This is the wall of a field robot's right equipment housing, which carries a 300 mm battery of 5.8 kg, on its floor, and a 250 x 290 tray, and keeps rain off them; both are loaded from outboard. Datum: middle of the inner wall's foot; x outboard, y rearward, z up.

Floor and roof, 437 wide from x 1.5 to 185, close it below and above, 525 apart over all. M8 frame bolts pass the inner wall at y ±180, z 387, 413 and 480, into bulkheads that take the load. Tray mounts, M4: y ±135, z 200 and 430. Outer lid, M5: y ±206, z 30, 262.5 and 495.

Rear wall, x/z: 22 mm switches and socket at 110/340, 130/215, 150/378, 150/420; M4 studs at 55/210 and 55/290. Front wall: a box on M4 at x 26 and 82, z 425 and 449; its lead at 54/437. Five a year, one each.

Since bulkheads carry the frame's load, this skin bears only the battery, by way of the floor, and what is fixed to its walls. I use 1.5 mm 5052, laser-cut with all its holes and folded from one piece, so there is no upright seam to leak.

Four bends make the inner wall, two end walls and a 25 mm return along each outer edge. Over the folds it measures 440 by 185, which fits round the floor and roof. The returns stiffen the open side and give the lid's screws and gasket a face. They leave 390 mm open, enough for the battery and the tray.

The sheet is too thin to tap, so the lid and the front box get holes for pressed-in nuts, and the rear wall gets holes for pressed-in studs. Switches and socket have 22.5 mm holes, and the box's lead a 22 mm hole for a grommet. The rims are broken by 0.3, since hands reach in past them. Floor and roof are welded in before the shell is powder-coated.

CAD program (build123d, mm):

```python
"""Right shell."""

from collections import namedtuple
from functools import cache
from build123d import *

SKIN = 1.5
EDGE_BREAK = 0.3  # brushed onto the rims of the large sheet pieces that a hand meets
WALL = 2.5  # printed housings
STOP_HOLE_D = 22.5  # IEC 60947-5-1 panel hole
SIDE_Z = 245
SIDE_W = 185
SIDE_HALF = 220
SIDE_H = 525
RETURN = 25
BULKHEAD_LIMB = 22
TRAY_SIZE = (250, 290)
TRAY_Z = 315
BAYS = {"contactor": ((-92, 75), 56), "terminals": ((-48, 74), 126), "converter": ((8, -62), 96), "steering": ((8, 62), 96),
        "aux": ((82, 75), 70)}  # place on the tray, screw span
RELAY_SPAN = 126
COMPUTER_SPAN = 126
CONTROL_BOX_AT = (54, 497)
ISOLATOR_AT = (110, 340)
CHARGE_AT = (130, 215)
RESISTOR_AT = (55, 250)
PANEL_CONTROLS = {"Reset button": (150, 420), "Laser key": (150, 378)}  # on the right housing's far wall, in reach from beside the track
PROFILE = 40
MEMBER_Y, MEMBER_Z = 180, 725
KNEE_BOLTS = (47, 73)
Unit = namedtuple("Unit", "width span height fins sockets")
UNITS = {
    "Wheel driver": Unit(36, 60, 26, 0, 4), "Modem": Unit(50, 52, 78, 0, 1), "Cover switch": Unit(20, 36, 14, 0, 0),
    "Terminal block": Unit(24, BAYS["terminals"][1], 20, 0, 11), "Converter": Unit(60, BAYS["converter"][1], 30, 7, 4),
    "Steering driver": Unit(60, BAYS["steering"][1], 24, 5, 9), "Brake resistor": Unit(30, 80, 24, 3, 1),
    "Computer": Unit(72, COMPUTER_SPAN, 58, 9, 6), "Safety relay": Unit(32, RELAY_SPAN, 45, 0, 5), "Laser relay": Unit(32, RELAY_SPAN, 45, 0, 3),
    "Network switch": Unit(56, BAYS["aux"][1], 28, 0, 4), "Satellite receiver": Unit(50, BAYS["aux"][1], 22, 0, 4),
    "Scanner driver": Unit(50, 74, 32, 6, 3), "Laser driver": Unit(32, 64, 26, 3, 6),
}
DOWN = (0, 0, -1)
OUT = (1, 0, 0)
IN = (-1, 0, 0)
AFT = (0, 1, 0)
ON = (Align.CENTER, Align.CENTER, Align.MIN)
UNDER = (Align.CENTER, Align.CENTER, Align.MAX)
PITCH = {3: 0.5, 4: 0.7, 5: 0.8, 6: 1, 8: 1.25, 12: 1.5, 16: 1.5, 20: 1.5}
CLEAR = {3: 3.4, 4: 4.5, 5: 5.5, 6: 6.6, 8: 9}
CLINCH = {4: (5.4, 7.9, 2), 5: (6.4, 8.7, 2), 6: (8.7, 11, 4)}  # hole, body, height
TAP_RUNOUT = 2.5  # pitches of drilled hole under a blind thread
REAM_STOCK, REAM_RUNOUT = 0.2, 1
Holes = namedtuple("Holes", "at way d depth kind", defaults=["plain"])  # kind: plain; reamed or threaded (through); dowel or tapped (blind)


def grid(xs, ys, zs):
    return [(x, y, z) for x in xs for y in ys for z in zs]


def pair(half, middle=0):
    return (middle - half, middle + half)


def facing(point, way):
    return Plane(point, z_dir=way).location


def seats(row, lift=0):
    """Places for what enters a row of holes, lift above their mouths."""
    return [facing(Vector(p) - Vector(row.way) * lift, -Vector(row.way)) for p in row.at]


def drill(*rows):
    """Cuts rows of holes in the part that is being built."""
    for row in rows:
        with Locations(*seats(row)):
            Cylinder(row.d / 2, row.depth, align=UNDER, mode=Mode.SUBTRACT)
            if row.kind == "tapped":
                Cylinder((row.d - PITCH[row.d]) / 2, row.depth + TAP_RUNOUT * PITCH[row.d], align=UNDER, mode=Mode.SUBTRACT)
            if row.kind == "dowel":
                Cylinder(round(row.d - REAM_STOCK, 1) / 2, row.depth + REAM_RUNOUT, align=UNDER, mode=Mode.SUBTRACT)


def outline(points, radii=()):
    """A polygon; radii rounds its corners, one for each point or one for all."""
    radii = [radii] * len(points) if isinstance(radii, (int, float)) else radii
    with BuildSketch() as sketch:
        with BuildLine():
            Polyline(*points, close=True)
        make_face()
        for point, radius in zip(points, radii):
            if radius:
                fillet(sketch.vertices().sort_by_distance((*point, 0))[0], radius)
    face = sketch.sketch.face()
    return face if face.normal_at().Z > 0 else -face


def folded(path, t, r=None):
    """The section of a folded sheet. The metal lies left of the path; r is the inside radius, one thickness if left out."""
    r = r or t
    ways = [(Vector(b) - Vector(a)).normalized() for a, b in zip(path, path[1:])]
    lefts = [Vector(-w.Y, w.X) for w in ways]
    shifts = [lefts[0], *((a + b) / (1 + a.dot(b)) for a, b in zip(lefts, lefts[1:])), lefts[-1]]
    beside = [(p[0] + s.X * t, p[1] + s.Y * t) for p, s in zip(path, shifts)]
    turns = [a.cross(b).Z > 0 for a, b in zip(ways, ways[1:])]
    near, far = [0, *(r + t * left for left in turns), 0], [0, *(r + t * (not left) for left in turns), 0]
    return outline([*path, *beside[::-1]], near + far[::-1])


def round_bar(d, z0, z1, mode=Mode.ADD, at=Pos()):
    """A cylinder from z0 to z1, in the part that is being built."""
    with Locations(at * Pos(0, 0, z0)):
        Cylinder(d / 2, z1 - z0, align=ON, mode=mode)


def break_rim(part, size, reached=lambda edge: True):
    """Chamfers the rim of the sheet piece that is being built, on both faces and through its bends. A size of 0 leaves it as the laser cuts it."""
    if not size:
        return
    faces = part.faces()
    front = faces.sort_by(SortBy.AREA)[-1]
    back = faces.filter_by(GeomType.PLANE).filter_by(lambda face: face.normal_at().dot(front.normal_at()) < -0.99).sort_by_distance(front.center())[0]
    skin, rim = [front, back], []
    for face in skin:
        for edge in face.outer_wire().edges():
            beyond = next(other for other in faces if other != face and edge in other.edges())
            if beyond.normal_at(edge @ 0.5).dot(face.normal_at(edge @ 0.5)) < 0.99:
                rim.append(edge)
            elif beyond not in skin:
                skin.append(beyond)
    chamfer([edge for edge in rim if reached(edge)], size)


LID_NUT_Y = SIDE_HALF - 14
LID_NUT_Z = 15
SHELL_NUTS = Holes(grid([SIDE_W], pair(LID_NUT_Y), [LID_NUT_Z + 15, SIDE_H / 2, SIDE_H - LID_NUT_Z - 15]), IN, CLINCH[5][0], SKIN)
MEMBER_HOLES = Holes(grid([0], pair(MEMBER_Y), [MEMBER_Z - SIDE_Z]), OUT, CLEAR[8], SKIN + BULKHEAD_LIMB)
KNEE_BOLT_Z = [MEMBER_Z - SIDE_Z - PROFILE / 2 - down for down in KNEE_BOLTS]
KNEE_BOLT_HOLES = Holes(grid([0], pair(MEMBER_Y), KNEE_BOLT_Z), OUT, CLEAR[8], SKIN)
MOUNT_HOLES = Holes(grid([0], pair(TRAY_SIZE[1] / 2 - 10), pair(TRAY_SIZE[0] / 2 - 10, TRAY_Z)), OUT, CLEAR[4], SKIN)
CONTROL_SEAT = Pos(CONTROL_BOX_AT[0], -SIDE_HALF, CONTROL_BOX_AT[1]) * Rot(90, 0, 0)
CONTROL_LEAD = (0, -60, 0)
CONTROL_SCREWS = Holes(grid(pair(28), pair(12, CONTROL_LEAD[1]), [2 * WALL]), DOWN, CLEAR[4], 2 * WALL)
CONTROL_NUTS = Holes([tuple((CONTROL_SEAT * Pos(x, y)).position) for x, y, _ in CONTROL_SCREWS.at], AFT, CLINCH[4][0], SKIN)
CONTROL_LEAD_HOLE = Holes([tuple((CONTROL_SEAT * Pos(CONTROL_LEAD)).position)], AFT, 22, SKIN)


def end_seat(at, end):
    """A place on the outside of an end wall."""
    return facing((at[0], end * SIDE_HALF, at[1]), (0, end, 0))


def resistor_studs(end):
    return Holes(grid([RESISTOR_AT[0]], [end * SIDE_HALF], pair(UNITS["Brake resistor"].span / 2, RESISTOR_AT[1])), (0, -end, 0), 4, SKIN)


def pierce_far_wall(end):
    """Holes for the isolator, the charge socket and the brake resistor's studs, in the shell that is being built."""
    for at in (ISOLATOR_AT, CHARGE_AT):
        round_bar(STOP_HOLE_D, -SKIN, 0, Mode.SUBTRACT, end_seat(at, end))
    drill(resistor_studs(end))


@cache
def make_plain_shell(edge=EDGE_BREAK):
    with BuildPart() as part:
        extrude(folded([(SIDE_W, SIDE_HALF - RETURN), (SIDE_W, SIDE_HALF), (0, SIDE_HALF), (0, -SIDE_HALF), (SIDE_W, -SIDE_HALF), (SIDE_W, RETURN - SIDE_HALF)], SKIN),
                amount=SIDE_H)
        break_rim(part, edge)
        drill(SHELL_NUTS, MEMBER_HOLES, KNEE_BOLT_HOLES, MOUNT_HOLES)
    return part.part


@cache
def make_right_shell(edge=EDGE_BREAK):
    with BuildPart() as part:
        add(make_plain_shell(edge))
        pierce_far_wall(1)
        for at in PANEL_CONTROLS.values():
            round_bar(STOP_HOLE_D, -SKIN, 0, Mode.SUBTRACT, end_seat(at, 1))
        drill(CONTROL_NUTS, CONTROL_LEAD_HOLE)
    return part.part


result = make_right_shell()
```
